Between a robot joint's reducer and its servo motor sits this part, which carries the motor and closes the gear room; 400 a year. The reducer's case has a 236 mm bore and eight M8 threads on a 262 mm circle, with an O-ring in its face. The motor's face lies 40 mm beyond. The motor has a 114.3 mm spigot, 4 mm long, four M12 screws on a 200 mm circle and a body 180 mm square with corners rounded to 116 mm radius. It weighs 35 kg and reacts up to 80 N m. A 50 mm sleeve turns in the middle and needs a 50 × 72 × 12 lip seal. Grease must go in, and air out, with the motor in place. A cable clamp with an M8 stud stands at (114, −72) mm from the axis on one joint and at (0, −130) on the other, and one part should serve both.

Everything round is concentric with the sleeve, so this is a turned part: a C45 slug, sawn 50 mm thick from 300 mm bar, turned to 290 mm in diameter and 45 mm thick, and drilled afterwards. Steel holds the motor's M12 threads without inserts.

A 5 mm spigot centres it in the reducer. From the motor's side come the 114.3 mm seat, the 72 mm seal seat and a 66 mm shoulder behind the seal. The reducer's side is opened to 200 mm as grease room. The M12 holes are blind and leave nearly 5 mm of metal over that room, and 1.7 mm under the drill's point, so no grease creeps along the threads.

The eight M8 heads are sunk 9 mm, at 131 mm from the axis. Their counterbores clear the motor's flat sides by 23 mm, so they can be reached with the motor on. Two M6 grease ports lie 104 mm out, beside the motor's flat sides, which end at 90 mm. Both M8 clamp holes are in every plate, so there is only one kind.

The part in build123d (millimetres):

```python
"""Motor plate."""

import math
from types import SimpleNamespace as Sizes
from build123d import *

DOWN = (0, 0, -1)


def polar(radius, angle, centre=(0, 0)):
    return centre[0] + radius * math.cos(math.radians(angle)), centre[1] + radius * math.sin(math.radians(angle))


def bolt_circle(count, diameter, start=0, centre=(0, 0)):
    return [polar(diameter / 2, start + 360 * k / count, centre) for k in range(count)]


def on_level(points, z):
    return [(x, y, z) for x, y in points]


PITCH = {3: 0.5, 4: 0.7, 5: 0.8, 6: 1, 8: 1.25, 10: 1.5, 12: 1.75, 16: 2, 20: 2.5}
TAP_DRILL = {3: 2.5, 4: 3.3, 5: 4.2, 6: 5, 8: 6.8, 10: 8.5, 12: 10.2, 16: 14, 20: 17.5}
CLEARANCE = {3: 3.4, 4: 4.5, 5: 5.5, 6: 6.6, 8: 9, 10: 11, 12: 13.5, 16: 17.5, 20: 22}
COUNTERBORE = {4: 8, 6: 11, 8: 15, 10: 18, 12: 20, 16: 26, 20: 33}
BIG_FRAME = dict(square=180, corner=116, plate=20, spigot=114.3, holes=bolt_circle(4, 200, 45), screw=12,
                 shaft=35, shaft_length=79, key=10, rotor=96, cap=125, cap_length=70, plugs=(40, 23))
MAIN_MOTOR = Sizes(**BIG_FRAME, length=320)
PLATE_SCREWS, GREASE_PORTS = bolt_circle(8, 262, 22.5), bolt_circle(2, 208)
PLATE_STUDS = [(114, -72), (0, -130)]  # the harness's clamp takes the first at the shoulder and the second at the elbow
MOTOR_PLATE = Sizes(outside=[(235.97, 5), (290, 40)], bore=[(200, 17), (66, 10), (72, 12), (114.3, 6)], start=-5)
MOTOR_PLATE_THICK = MOTOR_PLATE.outside[1][1]


def outline(nodes):
    """A face bounded by tangents from node to node, with arcs at the corners and round the circles."""
    spots, count = [Vector(n[0], n[1]) for n in nodes], len(nodes)
    radii = [n[2] if len(n) == 4 else 0 for n in nodes]
    runs = []
    for k in range(count):
        j = (k + 1) % count
        span = spots[j] - spots[k]
        way = span.normalized().rotate(Axis.Z, math.degrees(math.asin((radii[k] - radii[j]) / span.length)))
        out = Vector(way.Y, -way.X)
        runs.append((spots[k] + out * radii[k], spots[j] + out * radii[j], way))
    turns = []
    for k, node in enumerate(nodes):
        (_, start, before), (end, _, after) = runs[k - 1], runs[k]
        if len(node) == 2:
            turns.append([start])
        elif len(node) == 4:
            sweep = math.degrees(math.atan2(before.cross(after).Z, before.dot(after))) % 360
            turns.append([start, spots[k] + (start - spots[k]).rotate(Axis.Z, sweep / 2), end])
        else:
            half = math.radians(before.get_angle(after)) / 2
            back = node[2] * math.tan(half)
            turns.append([start - before * back, start + (after - before).normalized() * node[2] * (1 / math.cos(half) - 1), start + after * back])
    edges = []
    for k, turn in enumerate(turns):
        assert (turn[0] - turns[k - 1][-1]).dot(runs[k - 1][2]) > 0, f"no room for the radius at {nodes[k]}"
        edges.append(Edge.make_line(turns[k - 1][-1], turn[0]))
        if len(turn) == 3:
            edges.append(Edge.make_three_point_arc(*turn))
    return Face(Wire(edges))


def spun(nodes, plane=Plane.XY):
    """A half section (radius, height) turned about a plane's normal."""
    return plane * Solid.revolve(Plane.XZ * outline(nodes), 360, Axis.Z)


def cut(*solids):
    add(list(solids), mode=Mode.SUBTRACT)


def drill(spots, way, *steps, lead=0, point=False):
    """Stepped holes from each spot; a step is (diameter, depth from the spot). lead chamfers the mouth, point leaves the drill's cone."""
    section, top = [(0, 0)], 0
    for diameter, depth in steps:
        section += [(diameter / 2, top), (diameter / 2, depth)]
        top = depth
    if lead:
        section[1:2] = [(steps[0][0] / 2 + lead, 0), (steps[0][0] / 2, lead)]
    cut(*[spun([*section, (0, top + 0.3 * diameter * point)], Plane(spot, z_dir=way)) for spot in spots])


def tap(spots, way, size, depth):
    """Blind threads, drilled three pitches deeper."""
    drill(spots, way, (size, depth), (TAP_DRILL[size], depth + 3 * PITCH[size]))


def counterbore(spots, way, size, sink, depth):
    drill(spots, way, (COUNTERBORE[size], sink), (CLEARANCE[size], depth))


def stepped(steps, start, inside=False, edge=0.5):
    """The (radius, z) line of a turned outside or bore, with its sharp edges chamfered."""
    line, z, sign = [], start, -1 if inside else 1
    for k, (diameter, length) in enumerate(steps):
        radius = diameter / 2
        neck = inside and diameter == min(steps)[0]
        before, after = (sign * (diameter - steps[j][0]) > 4 * edge and not neck if 0 <= j < len(steps) else True for j in (k - 1, k + 1))
        line += [(radius - sign * edge, z), (radius, z + edge)] if before else [(radius, z)]
        z += length
        line += [(radius, z - edge), (radius - sign * edge, z)] if after else [(radius, z)]
    return line


def turned_lines(piece):
    """Outside and bore of a turned piece; a bore shorter than the piece is blind."""
    outside, bore = stepped(piece.outside, piece.start, edge=getattr(piece, "edge", 0.5)), stepped(piece.bore, piece.start, inside=True)
    if hasattr(piece, "nose"):
        outside[-2:] = [(outside[-2][0], outside[-1][1] - piece.nose[1]), (piece.nose[0] / 2, outside[-1][1])]
    if bore and bore[-1][1] < outside[-1][1]:
        bore[-2:] = [(bore[-2][0], bore[-1][1]), (0, bore[-1][1])]
    return outside, bore


def turned(piece):
    outside, bore = turned_lines(piece)
    closing = [] if bore and bore[-1][0] else [(0, outside[-1][1])]
    return spun(outside + closing + (bore[::-1] or [(0, piece.start)]))


with BuildPart() as plate:
    add(turned(MOTOR_PLATE))
    counterbore(on_level(PLATE_SCREWS, MOTOR_PLATE_THICK), DOWN, 8, 9, MOTOR_PLATE_THICK)
    tap(on_level(MAIN_MOTOR.holes, MOTOR_PLATE_THICK), DOWN, 12, 18)
    tap(on_level(PLATE_STUDS, MOTOR_PLATE_THICK), DOWN, 8, 15)
    drill(on_level(GREASE_PORTS, MOTOR_PLATE_THICK), DOWN, (6, 10), (TAP_DRILL[6], 46))

result = plate.part
```
